This fitting joins a 3.175 mm copper tube to the neck of a gas trap. Taking its outer mouth face as datum, the tube must stop 6 mm inside, and a front ferrule with a 3.8 mm nose and 15 degree flank (to the axis) must be wedged on to the tube near the mouth. A 5/16-20 UN nut drives it, and the nut's open end comes as far as 7.3 mm behind the datum. The neck's end face lies 20.2 mm behind the datum, and its 1/4-18 NPT port takes 8.6 mm of thread. The inner end must hold an 8 × 1.6 mm filter disc with a DIN 472 8 × 0.8 circlip, against 86 N towards the neck. Gas at 17.2 bar needs a clear bore of 2 mm or more. A spanner must hold the fitting while the nut is turned. Yearly need: 8,000.

Free-cutting brass C360 suits dry gas and turns cleanly. I start from 9/16 in hexagon bar, 14.29 mm across flats: the pipe thread reaches 14.1 mm at its large end, so 1/2 in bar is too small. The 6 mm hexagon is the spanner grip, and its face lies 8.6 mm behind the mouth, clear of the nut.

The port cone is 20 degrees to the axis, steeper than the ferrule's 15, so the nose touches first and is forced inwards. It narrows from 5.2 mm to a 3.3 mm socket. The tube stops on the ledge around the 2.3 mm passage. Cone, socket and nut thread are cut in one chucking to stay coaxial.

At the pipe end, a 7.98 mm seat grips the disc by 0.02 mm, with a lead-in and a shoulder 1 mm wide. The circlip groove lies in front. Behind the disc a 6 mm bore exposes 28 mm² of filter, where the passage alone would use 4 mm².

The part in build123d (millimetres):

```python
"""Fitting."""

from math import radians, tan
from build123d import *

NPT_D = 13.62  # major diameter at the gauge plane
NPT_HAND_L = 5.8  # from the tip to the gauge plane
NPT_L = 14.2
NPT_TAPER = 1 / 16
UN_D = 7.94
HEX_AF = 14.29
HEX_L = 6
STUB_L = 8.6
RELIEF_D = 6.3
RELIEF_L = 2
EDGE = 0.3
THREAD_CHAMFER = 0.8
CONE_D = 5.2
CONE_ANGLE = 20
SOCKET_D = 3.3
SOCKET_L = 6
PASSAGE_D = 2.3
PLENUM_D = 6
PLENUM_L = 16
DRILL_POINT = 118
FRIT_T = 1.6
FRIT_SEAT_D = 7.98  # light press fit
FRIT_DEPTH = 2  # under the pipe end's tip
LEAD_IN_D = 8.2  # a 20 degree cone from the circlip's groove to the seat
CLIP_BORE = 8.05  # the frit passes it
GROOVE_D = 8.4
GROOVE_W = 0.9
GROOVE_EDGE = 0.8
FITTING_L = NPT_L + HEX_L + STUB_L
CONE_L = (CONE_D - SOCKET_D) / 2 / tan(radians(CONE_ANGLE))
NPT_TIP_D = NPT_D - NPT_HAND_L * NPT_TAPER
LEAD_IN_AT = GROOVE_EDGE + GROOVE_W
PLENUM_POINT = PLENUM_D / 2 / tan(radians(DRILL_POINT / 2))
HEX_SLOPE = tan(radians(30))
UP = (Align.CENTER, Align.CENTER, Align.MIN)
DOWN = (Align.CENTER, Align.CENTER, Align.MAX)


def hexagon(flats, length):
    """Hexagon bar on z = 0, its corners chamfered at 30 degrees at both ends."""
    land, corner = flats / 2 - EDGE, flats * 0.6
    drop = (corner - land) * HEX_SLOPE
    with BuildPart() as shape:
        with BuildSketch():
            RegularPolygon(flats / 2, 6, major_radius=False)
        extrude(amount=length)
        with BuildSketch(Plane.XZ):
            Polygon((0, 0), (land, 0), (corner, drop), (corner, length - drop), (land, length), (0, length), align=None)
        revolve(axis=Axis.Z, mode=Mode.INTERSECT)
    return shape.part


def pipe_taper(start, end, over=0):
    """The 1/4-18 NPT thread's cone, or one that lies so much over it, with the fitting's tip on z = 0."""
    with BuildPart() as shape:
        with Locations((0, 0, start)):
            Cone(*[(NPT_TIP_D + z * NPT_TAPER) / 2 + over for z in (start, end)], end - start, align=UP)
    return shape.part


with BuildPart() as fitting:
    add(pipe_taper(0, NPT_L + EDGE))
    with Locations((0, 0, NPT_L)):
        add(hexagon(HEX_AF, HEX_L))
    with Locations((0, 0, FITTING_L)):
        Cylinder(RELIEF_D / 2, STUB_L, align=DOWN)
        Cylinder(UN_D / 2, STUB_L - RELIEF_L, align=DOWN)
    ends = fitting.edges().group_by(Axis.Z)
    chamfer(ends[0] + ends[-1], THREAD_CHAMFER)
    with Locations((0, 0, FITTING_L)):
        CounterBoreHole(PASSAGE_D / 2, SOCKET_D / 2, SOCKET_L)
        Cone(SOCKET_D / 2, CONE_D / 2, CONE_L, align=DOWN, mode=Mode.SUBTRACT)
    Cylinder(FRIT_SEAT_D / 2, FRIT_DEPTH + FRIT_T, align=UP, mode=Mode.SUBTRACT)
    with Locations((0, 0, GROOVE_EDGE)):
        Cylinder(CLIP_BORE / 2, GROOVE_EDGE, align=DOWN, mode=Mode.SUBTRACT)
        Cylinder(GROOVE_D / 2, GROOVE_W, align=UP, mode=Mode.SUBTRACT)
    with Locations((0, 0, LEAD_IN_AT)):
        Cone(LEAD_IN_D / 2, FRIT_SEAT_D / 2, FRIT_DEPTH - LEAD_IN_AT, align=UP, mode=Mode.SUBTRACT)
    Cylinder(PLENUM_D / 2, PLENUM_L, align=UP, mode=Mode.SUBTRACT)
    with Locations((0, 0, PLENUM_L)):
        Cone(PLENUM_D / 2, 0, PLENUM_POINT, align=UP, mode=Mode.SUBTRACT)

result = fitting.part
```
